Five indicator lamps sit on a flat circuit board, but their light has to show on a panel that slopes at 45 degrees above it. Design the piece that carries the light up.

Origin: on the board's upper face, under the fixing screw; x right, y back, z up.
- Panel holes, at the panel's outer face: four at (−11, −9, 16.1), (−11, 2, 27.1), (−11, 13, 38.1) and (1, 13, 38.1), each 6.85 x 4.84 mm in plan; a small one at (25, 2, 27.1), 2.85 x 2.02 mm. All run upright through a 3 mm wall.
- A lamp lies straight under each hole; keep 3 mm free above the board.
- Fixing: a 6 mm boss of the housing ends at z = 5.2 and takes a 2.9 mm screw from below.
- The ends should lie flush with the panel.
- Dust, damp cloths, no load. 50,000 a year.

One moulding for all five lamps saves handling loose light pipes, and polycarbonate passes light and is tough enough for stems up to 35 mm long.

A 2 mm plate lies 3.2 mm above the board and meets the boss with its upper face. Five stems stand on it, one over each lamp. They are ellipses in plan, four of them 6.4 mm wide and 4.5 deep, so they look round where the slope cuts them, and they leave about 0.2 mm to the holes. The small stem is 2.4 mm wide and stands at the end of a narrow arm, 4.4 mm across.

Every stem is upright and thins toward its top by 0.6 degrees, so the mould opens in a straight line and the piece enters the panel from below without catching. The tops are cut at 45 degrees, flush with the panel. Smooth tops would fail to show the light that comes straight up: it meets them at 45 degrees, past polycarbonate's critical angle of 39, and would be thrown back into the panel's wall. So the mould has a matt texture of about Ra 3 µm on all five tops, and they scatter light outward. A single 3.4 mm hole takes the screw, and the stems in their holes stop the piece from turning.

CAD program (CadQuery, mm):

```python
"""Lamp lens, drawn where it sits in the housing: the brief's origin is at (101, -190, 27) here, with the same axes."""

import math
import cadquery as cq


def sin(degrees):
    return math.sin(math.radians(degrees))


def cos(degrees):
    return math.cos(math.radians(degrees))


def tan(degrees):
    return math.tan(math.radians(degrees))


DRAFT = 0.6  # taper of the stems, in degrees
CLEAR_D = 3.4
BASE_FRONT_Y = -214.5
BASE_Z = 6
BASE_DRAFT = 3.5
BROW_Z = 29
SLOPE = 45
BROW_Y = BASE_FRONT_Y + (BROW_Z - BASE_Z) * tan(BASE_DRAFT)
WINDOW_S = 27
LAMP_D, LAMPS = 6.4, [(90, 20), (90, 35.5), (90, 51), (102, 51)]
PILOT_LAMP_D, PILOT_LAMP = 2.4, (126, 35.5)
LENS_Z, LENS_T, LENS_SCREW = 30.2, 2, (101, -190)


def on_slope(x, s):
    return x, BROW_Y + s * cos(SLOPE), BROW_Z + s * sin(SLOPE)


WINDOW_PLANE = cq.Plane(on_slope(0, WINDOW_S), xDir=(1, 0, 0), normal=(0, -sin(SLOPE), cos(SLOPE)))


def lamp_stem(x, s, d, low, high, draft=0):
    """An upright that looks round where the slope cuts it."""
    _, y, z = on_slope(x, s)
    grow_low, grow_high = ((z - height) * tan(draft) for height in (low, high))
    return (
        cq.Workplane("XY", origin=(x, y, low))
        .ellipse(d / 2 + grow_low, d / 2 * cos(SLOPE) + grow_low)
        .workplane(offset=high - low)
        .ellipse(d / 2 + grow_high, d / 2 * cos(SLOPE) + grow_high)
        .loft(ruled=True)
    )


spots = [on_slope(*lamp)[:2] for lamp in LAMPS]
x, y, _ = on_slope(*PILOT_LAMP)
lens = (
    cq.Workplane("XY", origin=(0, 0, LENS_Z))
    .moveTo((spots[0][0] + spots[3][0]) / 2, (spots[0][1] + spots[3][1]) / 2)
    .rect(spots[3][0] - spots[0][0] + 9, spots[3][1] - spots[0][1] + 7)
    .extrude(LENS_T)
    .edges("|Z")
    .fillet(2)
    .moveTo((x + LENS_SCREW[0]) / 2, y)
    .slot2D(x - LENS_SCREW[0] + 4.4, 4.4)
    .extrude(LENS_T)
    .moveTo(*LENS_SCREW)
    .circle(CLEAR_D / 2)
    .cutBlind(LENS_T)
)
for (x, s), d in [*((lamp, LAMP_D) for lamp in LAMPS), (PILOT_LAMP, PILOT_LAMP_D)]:
    lens = lens.union(lamp_stem(x, s, d, LENS_Z + LENS_T, on_slope(x, s)[2] + d / 2, DRAFT))
# The mould gives the cut tops a matt texture, about Ra 3 µm, that lets the light out
lens = lens.cut(cq.Workplane(WINDOW_PLANE).rect(300, 200).extrude(50))

result = lens
```
